This part closes the front of an etching machine and walls its bath. Its neighbours are PVC, joined tight. Datum: the base's left end and the floor (x, z, in mm).

- Foot on the base at z 120; ends at x 5 and 920.
- Top: z 850 from x 80 to 608, falling to z 690 at x 5. Right of 608 it is a tray rim at z 680.
- Bath: x 15 to 330, floor at z 192, full at 380, low at 310. Both levels must be visible, through a clear PVC pane, 5 mm thick, that is welded on behind and laps the window by 15 mm all round.
- Heater service: a frame behind leaves x 381 to 545, z 154 to 346 clear. Its flush cover needs 24 mm ledges at the sides.
- A pump filling x 682 to 818, z 185 to 350 comes out forward. Its door hinges at x 884.5, z 192 and 444, with leaves on the inner face. Each wall leaf takes two 2.9 x 9.5 tapping screws, 13 mm to the right of the hinge line and 11 mm above and below the hinge's middle.
- Ferric chloride, 1.38 kg/L, 50 °C at most.
- 30 a year.

The bath sets the thickness. With 188 mm of liquid, a cantilever strip carries 1.38e-6 x 9.81 x 188³ / 6 = 15 N mm per mm. In 10 mm PVC that is 0.9 MPa, against the 1.6 MPa I allow for lasting load on welds at 50 °C. At 6 mm it would be 2.5 MPa.

One routed sheet, 915 x 730 mm, holds everything, so the openings keep their places without a jig. The level window is 97 mm wide and runs from z 222 to 486. Its 22 mm corners avoid sharp notches in the stressed wall, and its foot stays at least 27 mm above the floor seam.

The heater opening is 212 x 200 mm, which shows the frame's side ledges. The pump opening, 256 x 338 mm, leaves room for hands round the pump. Four hinge pilots, 2.3 mm wide, stop 8.6 mm deep, so the outer face stays closed.

The model, in build123d:

```python
"""Front wall, lying flat: x is the brief's x, y is the brief's z, and z runs from the inner face (0) to the outer face."""

from build123d import *

X = Vector(1, 0, 0)
Z = Vector(0, 0, 1)
T = 10
ROUT_R = 3.5  # inside corners, for a cutter of 6
LENGTH = 925
PLINTH_H = 120
LEDGE = 5
LEFT = LEDGE
RIGHT = LENGTH - LEDGE
FRONT = LEDGE
MID = 608
TRAY_RIM = 680
KNEE = 690
ROOF = 850
SLOPE_TOP = 80
LEVEL_WINDOW = (55, 152, 222, 486)
LEVEL_R = 22
ACCESS_OPENING = (357, 569, 150, 350)
PUMP_OPENING = (631, 887, 149, 487)
HINGE_GAP = 5
HINGE_OUT = 2.5
PUMP_PIVOT = (PUMP_OPENING[1] - HINGE_GAP / 2, FRONT - HINGE_OUT)
PUMP_HINGE_Z = (192, 444)
HINGE_SCREW_OFF, HINGE_SCREW_Z, HINGE_PILOT_D, HINGE_PILOT_L = 13, (-11, 11), 2.3, 8.6


def aim(at, z_dir, x_dir=None):
    """The piece's origin at a point, its z along z_dir."""
    return Location(Plane(at, x_dir or (Z if abs(z_dir.X) > 0.5 else X), z_dir))


def outline(*points):
    """A closed outline through (u, v), or (u, v, corner radius)."""
    Polygon(*(p[:2] for p in points), align=None)
    for u, v, radius in (p for p in points if len(p) == 3):
        fillet(vertices().sort_by_distance((u, v, 0))[0], radius)


def rect(u0, u1, v0, v1, r=0, mode=Mode.ADD):
    with Locations(((u0 + u1) / 2, (v0 + v1) / 2)):
        if r:
            RectangleRounded(u1 - u0, v1 - v0, r, mode=mode)
        else:
            Rectangle(u1 - u0, v1 - v0, mode=mode)


def window(box, r=ROUT_R):
    rect(*box, r, Mode.SUBTRACT)


def rod(d, at, way, length, mode=Mode.ADD):
    with Locations(aim(at, way)):
        Cylinder(d / 2, length, align=(Align.CENTER, Align.CENTER, Align.MIN), mode=mode)


def bore(d, at, way, depth):
    rod(d, at, way, depth, Mode.SUBTRACT)


SKYLINE = [(MID, ROOF), (SLOPE_TOP, ROOF), (LEFT, KNEE)]


def hinge_pilots(u, heights):
    for z in heights:
        for dz in HINGE_SCREW_Z:
            bore(HINGE_PILOT_D, (u, z + dz, 0), Z, HINGE_PILOT_L)


with BuildPart() as p:
    with BuildSketch():
        outline((LEFT, PLINTH_H), (RIGHT, PLINTH_H), (RIGHT, TRAY_RIM), (MID, TRAY_RIM, ROUT_R), *SKYLINE)
        window(LEVEL_WINDOW, LEVEL_R)
        window(ACCESS_OPENING)
        window(PUMP_OPENING)
    extrude(amount=T)
    hinge_pilots(PUMP_PIVOT[0] + HINGE_SCREW_OFF, PUMP_HINGE_Z)

result = p.part
```
